The front idler of a rubber track hangs on a 20 mm axle that passes through an upright tongue of 4 mm mild steel. The tongue needs reinforcing on its outer face.

Take the axle's middle position as datum. The axle slides 15 mm each way, fore and aft. The tongue's lower edge is 23 mm below the datum. From 19 mm behind it, a top flange turns outboard, with its underside 43 mm above the datum and an inner bend radius of 4 mm. A block, reaching 18 mm ahead of the axle and 44 mm behind it, slides on your part and is clamped to it. A lug stands on the tongue 75 mm behind the datum, with its lower edge 4 mm above it.

The track pulls the idler rearward with up to 1.6 kN, 106 mm outboard of the tongue's outer face. Mud and rain. 400 a year.

The pull bends the tongue sideways about a vertical axis. At the axle slot, the 4 mm sheet alone would see well over 1,000 MPa.

A 12 mm plate leaves 45.5 mm of height around the slot, a modulus of about 1,030 mm³ once its top edge is bevelled. With 1.6 kN at 100 mm from its middle that gives 155 MPa, so I use S355. Laser cutting makes outline and slot in one pass.

The slot is 50 x 20.5 mm, for the axle and its travel. The full-height part runs from 39 mm ahead of the datum to 61 mm behind, which keeps the block on the plate at both ends. It stops short of the lug, but a low tail runs on beneath it for another 40 mm and spreads the load along the tongue.

The top edge has a 4 mm bevel on each side. One clears the sheet's bend, and the other takes the weld to the flange. The sliding face stays uncoated.

The model, in build123d:

```python
"""Doubler. It lies on the outside of the rail's tongue; x runs rearward and y up, and the axle's middle position, the brief's datum, is at x = 29, y = 158."""

from build123d import *

CARCASS, LUG_H = 8, 27
CROWN_H = 16
IDLER_D = 214
IDLER_X = 29
TREAD_OUT, CROWN_IN = CARCASS / 2 + LUG_H, CARCASS / 2 + CROWN_H
IDLER_PITCH_R = IDLER_D / 2 + CROWN_IN
IDLER_Z = IDLER_PITCH_R + TREAD_OUT
WHEEL_BEARING = (20, 47, 14)  # 6204, sealed on both sides
RAIL_T = 4
RAIL_BEND_R = 4
RAIL_TOP = 205
TONGUE_BOTTOM = 135
RAIL_WEB_TOP = RAIL_TOP - RAIL_T - RAIL_BEND_R
AXLE_D = WHEEL_BEARING[0]
TENSION_TRAVEL, SLOT_W = (-15, 15), 20.5  # back toward the road wheel to fit the track, and forward as it stretches
DOUBLER_T, DOUBLER_X, DOUBLER_TOP, DOUBLER_TAIL = 12, (-10, 90), RAIL_TOP - RAIL_T, [(130, 143), (90, 157)]  # it carries the overhung idler


def axle_slot():
    with BuildSketch(mode=Mode.PRIVATE) as slot:
        with Locations((IDLER_X - sum(TENSION_TRAVEL) / 2, IDLER_Z)):
            SlotOverall(TENSION_TRAVEL[1] - TENSION_TRAVEL[0] + AXLE_D, SLOT_W)
    return slot.sketch


def doubler_blank():
    front, rear = DOUBLER_X
    with BuildPart(mode=Mode.PRIVATE) as blank:
        with BuildSketch() as outline:
            Polygon((front, TONGUE_BOTTOM), (DOUBLER_TAIL[0][0], TONGUE_BOTTOM), *DOUBLER_TAIL, (rear, DOUBLER_TOP), (front, DOUBLER_TOP), align=None)
            fillet([v for v in outline.vertices() if v.Y < RAIL_WEB_TOP], 4)
            add(axle_slot(), mode=Mode.SUBTRACT)
        extrude(amount=DOUBLER_T / 2, both=True)
    return blank.part


with BuildPart() as doubler:
    add(doubler_blank())
    chamfer(doubler.edges().filter_by(Axis.X).group_by(Axis.Y)[-1], RAIL_BEND_R)  # one bevel clears the rail's bend, and the other takes the weld to its flange

result = doubler.part
```
